This is the fixed half of a drum stand's tilt joint, 20,000 a year, bright finish. Datum: the horizontal bolt axis, where it crosses the mating face. The column axis lies in that face.

- Column tube: top end 32.5 mm below the datum, ground to 18.83 mm for 24 mm.
- Moving half: a disc 11 mm thick with a bore of 13.2 mm at the mating face, narrowing at 1.2° a side. Its face has 36 radial ridges with 60° flanks, 2.2 mm wide and 1.4 mm high, from 15.5 to 19 mm radius. Its socket, 22.5 mm across and 44 mm long, stands 38 mm to one side. It must swing 31° down, to a stop on this part, and 157° the other way, over the top, to fold the stand.
- M8 bolt from the rear, with a square neck up to 8.58 mm that mustn't turn, and a 20 mm head.
- Release spring: 23.5 mm outside, 1.8 mm wire, 14 mm long when closed, half of it in each part.

Loads: 22 N·m about the bolt, or 17 N·m bending the joint sideways.

Teeth, journal, spring well and square hole all face along the bolt, so one die opening forms them in zinc; a slide cores the tube's socket.

The face has 36 matching grooves, 1.4 mm deep and narrower at the mouth than the ridges are at the root, so the ridges seat on their flanks, with 0.2 mm left between the faces and 0.2 mm past the crests. A 13 mm journal carries the moving half. It is 10 mm long, 1 mm shorter than that disc, so the bolt clamps the disc and not the journal. An 8.9 mm square hole, 6 mm deep, keys the bolt. The spring sits in a ring-shaped well 7 mm deep.

The tube presses into an 18.80 mm bore, 24 mm deep, and is pinned. The socket's top falls away to both sides to let the other half swing.

The half-round neck between socket and disc is the weak place. Under 17 N·m I estimate 180 MPa at its corner, against about 220, so first castings need a proof load. The finish is chrome, with the bore left bare.

The model, in CadQuery:

```python
"""Tilter base."""

from math import radians, tan
import cadquery as cq

UPPER_FIT = 18.8
PIN_D = 3
DRAFT, LIGHT_DRAFT = 1.2, 0.7  # degrees on castings and mouldings
DISC_R = 20.5
DISC_FACE_R = 18
DISC_T = 11
BASE_SOCKET_D, BASE_SOCKET_TOP, BASE_SOCKET_END, SADDLE_R = 26, 27.5, 56.5, 23
BASE_SEAT = 24
BASE_PIN_Z = -44
DISC_GAP = 0.1
WELL_R = 15
WELL_DEPTH = 7
TEETH = 36
TOOTH_TO = 19
TOOTH_W = 2.2
TOOTH_H = 1.4
JOURNAL_D = 13
JOURNAL_L = 10
BOSS_D = 18
BOLT_HOLE = 8.2
NECK_HOLE, NECK_DEPTH = 8.9, 6  # for its neck, up to 8.58 square
DISC_DRAFTED = DISC_R - DISC_T / 2 * tan(radians(LIGHT_DRAFT))


def rounded(*corners):
    """A face through the corners (x, y) or (x, y, radius)."""
    outline = cq.Sketch().polygon([corner[:2] for corner in corners + corners[:1]])
    for x, y, radius in (corner for corner in corners if len(corner) == 3):
        outline = outline.vertices(cq.selectors.NearestToPointSelector((x, y, 0))).fillet(radius).reset()
    return outline


def tilter_cheek(face_r, crease_r):
    """A bevelled disc from y = 0 toward -y with a ring-shaped well for the spring."""
    disc = (
        cq.Workplane("XY")
        .placeSketch(rounded((0, -DISC_GAP), (0, -DISC_T), (DISC_FACE_R, -DISC_T, 1), (crease_r, -DISC_T / 2), (face_r, -DISC_GAP)))
        .revolve(360, (0, 0, 0), (0, 1, 0))
    )
    well = (
        cq.Workplane("XY")
        .placeSketch(rounded((BOSS_D / 2, 0), (BOSS_D / 2 + 0.3, -WELL_DEPTH, 0.5), (WELL_R - 0.4, -WELL_DEPTH, 1), (WELL_R, 0)))
        .revolve(360, (0, 0, 0), (0, 1, 0))
    )
    return disc.cut(well)


def journal(d, length):
    """A drafted round from the tilter base's face toward -y; the moving half's bore tapers alike."""
    return cq.Workplane("XZ", origin=(0, DISC_GAP, 0)).circle(d / 2).extrude(length + DISC_GAP, taper=DRAFT)


def teeth(inner, outer, height):
    """Radial 60 degree ridges, placed like those on the moving half's face, toward +y; they cut the grooves."""
    crest = TOOTH_W / 2 - height * tan(radians(30))
    tooth = (
        cq.Workplane("YZ", origin=(inner, -DISC_GAP, 0))
        .polyline([(0, -TOOTH_W / 2), (height, -crest), (height, crest), (0, TOOTH_W / 2)])
        .close()
        .extrude(outer - inner)
    )
    return cq.Compound.makeCompound(
        [tooth.rotate((0, 0, 0), (0, 1, 0), 360 / TEETH * k).val() for k in range(TEETH)]
    )


def neck_core():
    """Hollows the neck from inside the socket."""
    return (
        cq.Workplane("XY", origin=(0, 4.8, BASE_SEAT - BASE_SOCKET_END - 1))
        .slot2D(11.5, 4.6)
        .extrude(BASE_SOCKET_END - BASE_SEAT - WELL_R - 2, taper=2)
        .faces(">Z")
        .edges()
        .fillet(1)
    )


def tilter_base_body():
    r, neck = BASE_SOCKET_D / 2, BASE_SOCKET_TOP + 4
    body = (
        cq.Workplane("XZ")
        .placeSketch(rounded((0, -BASE_SOCKET_END), (r - 1.2, -BASE_SOCKET_END, 0.6), (r, 9 - BASE_SOCKET_END, 12), (r, -DISC_R), (0, -DISC_R)))
        .revolve(360, (0, 0, 0), (0, 1, 0))
    )
    # The socket's top falls away to both sides, to let the moving half swing
    saddle = (
        cq.Workplane("XY", origin=(0, 0, -BASE_SOCKET_TOP - SADDLE_R))
        .polyline([(0, -2 * r), (SADDLE_R - 1, -2 * r), (SADDLE_R, 0), (SADDLE_R - 1, 2 * r), (0, 2 * r)])
        .close()
        .revolve(360, (0, 0, 0), (0, 1, 0))
    )
    body = body.intersect(saddle)
    # Half-round neck and disc
    section = (
        cq.Sketch()
        .circle(r - 0.5)
        .push([(0, DISC_GAP + (DISC_T - 0.7) / 2)])
        .rect(2 * r, DISC_T - 0.7, mode="i")
        .reset()
    )
    body = (
        body.union(cq.Workplane("XY", origin=(0, 0, -neck)).placeSketch(section).extrude(neck - WELL_R + 4))
        .cut(cq.Workplane("XZ").circle(WELL_R + 1).extrude(DISC_T, both=True))
        .union(tilter_cheek(DISC_R, DISC_DRAFTED).rotate((0, 0, 0), (0, 0, 1), 180))
    )
    # The grooves reach 0.2 past the crests of the moving half's ridges, which therefore seat on their flanks
    body = body.cut(neck_core()).cut(teeth(WELL_R - 0.5, TOOTH_TO + 0.3, TOOTH_H + 0.2))
    # Hollow journal, and the square hole that keys the bolt
    reach = JOURNAL_D / 2 + 0.5
    body = (
        body.union(journal(JOURNAL_D, JOURNAL_L))
        .edges(cq.selectors.BoxSelector((-reach, 0, -reach), (reach, 2 * DISC_GAP, reach), boundingbox=True))
        .fillet(0.4)
    )
    square = cq.Workplane("XZ", origin=(0, DISC_T, 0)).rect(NECK_HOLE, NECK_HOLE).extrude(NECK_DEPTH, taper=DRAFT)
    bore = (
        cq.Workplane("XZ", origin=(0, DISC_T - NECK_DEPTH, 0))
        .circle(BOLT_HOLE / 2)
        .extrude(DISC_T + JOURNAL_L, taper=-DRAFT)
    )
    return body.cut(square).cut(bore)


socket = cq.Workplane("XY", origin=(0, 0, -BASE_SOCKET_END)).circle(UPPER_FIT / 2).extrude(BASE_SEAT)
pin = cq.Workplane("YZ", origin=(0, 0, BASE_PIN_Z)).circle(PIN_D / 2).extrude(BASE_SOCKET_D, both=True)

result = tilter_base_body().cut(socket).cut(pin)
```
